This cover closes the rear of a servo motor over its encoder and holds the feedback receptacle. Measure from the axis and the end shield's rear face. The shield's spigot fits a Ø76 bore and is 5 mm long; its O-ring lies 1.5 to 3.5 mm behind the face, 0.3 mm proud. Four blind M2 threads, 6 deep, sit at radius 42.5, 51° above and below horizontal, for M2 × 12 screws. The encoder fills 34 mm radius and 35 mm length, with wires behind. The receptacle points up, 21.5 mm behind the face. It needs a 42 mm square gasket seat 49.2 mm above the axis, M4 threads on a 30 mm square, and room for cups inside Ø24. Stay within 55 mm radius and 69 mm length. Loads are hand plugging and hosing (IP65). Service removes the cover to reset the encoder. 20,000 a year.

The cover must keep hose water out, yet come off for service. A closed shell with a side opening suits pressure die casting in A380, with a slide for the opening. Outside it narrows from Ø87 to Ø76, and the back is 3 mm thick. The inside ends 46 mm behind the face, which leaves 11 mm for the wires.

The Ø76 register is turned. A 20° ramp opens its mouth to Ø77.1, wider than the O-ring's Ø76.6, so the ring slides in without being cut. The screw lugs are 7 mm high, which puts 5 mm of each screw into its thread. They stand outside the O-ring, so their holes need no seal.

Draft would leave the receptacle's seat sloping by 0.6 mm, so it is milled flat. Its M4 threads are blind, and a Ø30 passage admits the cups. Two notches in the rim take a screwdriver for prying. Eighteen ribs run along the sides and underside.

The model, in CadQuery:

```python
"""Encoder cover."""

import cadquery as cq
from math import cos, radians, sin, tan

FRAME = 111
FLANGE_T = 12
DRAFT, CORE_DRAFT = 1, 2.5  # the sides of the casting lean
HOUSING_L = 115
SHIELD_T = 14
SHIELD_Z = FLANGE_T + HOUSING_L
COVER_Z = SHIELD_Z + SHIELD_T
RAMP_L, RAMP_ANGLE = 1.5, 20  # ISO 3601-2 lead-in for the O-rings, which are greased
COVER_R, COVER_BACK_R, COVER_FILLET = 43.5, 38, 1
COVER_L, COVER_WALL, REGISTER_D, REGISTER_L = 49, 3, 76, 5.5
FIN_R, FIN_L, FIN_W, FIN_PITCH = 44.3, 44, 3.2, 6.5
FIN_DRAFT = 0.75
SIDE_FIN_Y, LOW_FIN_X, PAD_W = 11.7, 4.2, 13.8
LUG_CIRCLE_R, LUG_ANGLE, LUG_R, LUG_HOLE, SLOT_FLOOR_R = 42.5, 51, 2.4, 2.4, 38.7
LUG_H = 7
PRY_X, PRY_W, PRY_H = 41, 8, 1.5
SOCKET_W = 42
SOCKET_PITCH = 30
SOCKET_EDGE = 0.5
SIGNAL_Y = 49.6
SIGNAL_Z = COVER_Z + 21.5
GASKET_SET = 0.4
PASSAGE_D = 31
SOCKET_THREAD = 7.5


def polar(r, angle):
    return r * cos(radians(angle)), r * sin(radians(angle))


def slope(depth, angle):
    return depth * tan(radians(angle))


LUG_ANGLES = [LUG_ANGLE, 180 - LUG_ANGLE, 180 + LUG_ANGLE, -LUG_ANGLE]
LUGS = [polar(LUG_CIRCLE_R, a) for a in LUG_ANGLES]
RAMP_H = slope(RAMP_L, RAMP_ANGLE)


def turned(points):
    """Half section through (r, z), revolved about the axis."""
    return cq.Workplane("XZ").polyline(points).close().revolve(360, (0, 0), (0, 1))


def drilled_depth(pitch, depth):
    """Full-diameter depth of the core hole under a blind thread."""
    return depth + 2 * pitch


def tapped_hole(size, pitch, depth):
    """A blind tapped hole with its drill point, going down from z = 0."""
    core, drilled = (size - pitch) / 2, drilled_depth(pitch, depth)
    return turned([(0, 0), (size / 2, 0), (size / 2, -depth), (core, -depth), (core, -drilled), (0, -drilled - slope(core, 20))])


def cover_room():
    """Inside of the cover: a cone with a swelling behind each screw slot."""
    deep = COVER_L - COVER_WALL
    swelling = cq.Solid.makeCone(6.5, 8, COVER_L)
    swellings = cq.Workplane("XY").pushPoints(LUGS).eachpoint(lambda loc: swelling.moved(loc), True)
    register = turned([(0, 0), (REGISTER_D / 2 + RAMP_H, 0), (REGISTER_D / 2, RAMP_L), (REGISTER_D / 2, REGISTER_L), (0, REGISTER_L)])
    return (
        turned([(0, REGISTER_L), (REGISTER_D / 2 - 0.7, REGISTER_L), (COVER_BACK_R - COVER_WALL + 0.3, deep), (0, deep)])
        .faces(">Z").edges().fillet(1.5)
        .cut(swellings)
        .union(register)
    )


def cover_outside():
    """Cone, fins, side pads, screw lugs and the connector block, which still has its draft on top."""
    rows = [side * (SIDE_FIN_Y + k * FIN_PITCH) for side in (1, -1) for k in range(3)]
    columns = [side * (LOW_FIN_X + k * FIN_PITCH) for side in (1, -1) for k in range(3)]
    slot_h, block_l = COVER_L - LUG_H, SIGNAL_Z - COVER_Z + SOCKET_W / 2
    envelope = cq.Workplane("XY").circle(FIN_R).extrude(COVER_L, taper=FIN_DRAFT)
    body = (
        turned([(0, 0), (COVER_R, 0), (COVER_BACK_R, COVER_L), (0, COVER_L)])
        .faces(">Z").edges().fillet(COVER_FILLET)
    )
    cover = (
        cq.Workplane("XY")
        .pushPoints([(0, y) for y in rows]).rect(FRAME, FIN_W).extrude(FIN_L, taper=FIN_DRAFT)
        .pushPoints([(0, 0)]).rect(FRAME, PAD_W).extrude(FIN_L, taper=FIN_DRAFT)
        .pushPoints([(x, -FIN_R) for x in columns]).rect(FIN_W, FIN_R / 2).extrude(FIN_L, taper=FIN_DRAFT)
        .intersect(envelope)
        .union(body)
    )
    cover = (
        cover.faces("%CONE").sort(lambda f: f.Area())[-1]
        .edges("not %CIRCLE").filter(lambda e: FIN_L / 2 < e.Length() < COVER_L - 2)
        .fillet(0.5)
    )
    cover = (
        cover.pushPoints([(0, SIGNAL_Y + 0.4 - 25 / 2)])
        .rect(SOCKET_W + slope(block_l, FIN_DRAFT), 25)
        .extrude(block_l, taper=FIN_DRAFT)
    )
    cover = cover.edges("|Y").filter(lambda e: abs(e.Center().z - block_l) < 0.01).fillet(SOCKET_EDGE)
    cover = cover.pushPoints(LUGS).circle(LUG_R + slope(LUG_H, DRAFT)).extrude(LUG_H, taper=DRAFT)
    flare = slope(slot_h, FIN_DRAFT)
    slot = (
        cq.Workplane("XY", origin=(SLOT_FLOOR_R - flare + 5, 0, COVER_L))
        .placeSketch(cq.Sketch().rect(10, 2 * (LUG_R + flare) + 0.2).vertices().fillet(1))
        .extrude(-slot_h, taper=FIN_DRAFT)
    )
    for angle in LUG_ANGLES:
        cover = cover.cut(slot.rotate((0, 0, 0), (0, 0, 1), angle))
    return cover


# The connector face, which looks up, centred on the connector
face = cq.Plane(origin=(0, SIGNAL_Y - GASKET_SET, SIGNAL_Z - COVER_Z), xDir=(1, 0, 0), normal=(0, 1, 0))


def cover_passage():
    """The way for the wires, down through the connector block."""
    return cq.Workplane(face).circle(PASSAGE_D / 2 - 0.5).extrude(-20, taper=CORE_DRAFT)


socket_hole = tapped_hole(4, 0.7, SOCKET_THREAD).val()
socket_holes = (
    cq.Workplane(face)
    .rarray(SOCKET_PITCH, SOCKET_PITCH, 2, 2)
    .eachpoint(lambda loc: socket_hole.moved(loc), True)
)

cover = (
    cover_outside()
    .cut(cq.Workplane(face).rect(FRAME, FRAME).extrude(5))
    .cut(cover_room())
    .cut(cover_passage())
    .cut(socket_holes)
    .cut(cq.Workplane("XY").pushPoints(LUGS).circle(LUG_HOLE / 2).extrude(LUG_H))
)
# A notch for a screwdriver under each side pad
notches = (
    cq.Workplane("XY")
    .pushPoints([(PRY_X + PRY_W, 0), (-PRY_X - PRY_W, 0)])
    .slot2D(2 * PRY_W, PRY_W)
    .extrude(PRY_H)
)

result = cover.cut(notches)
```
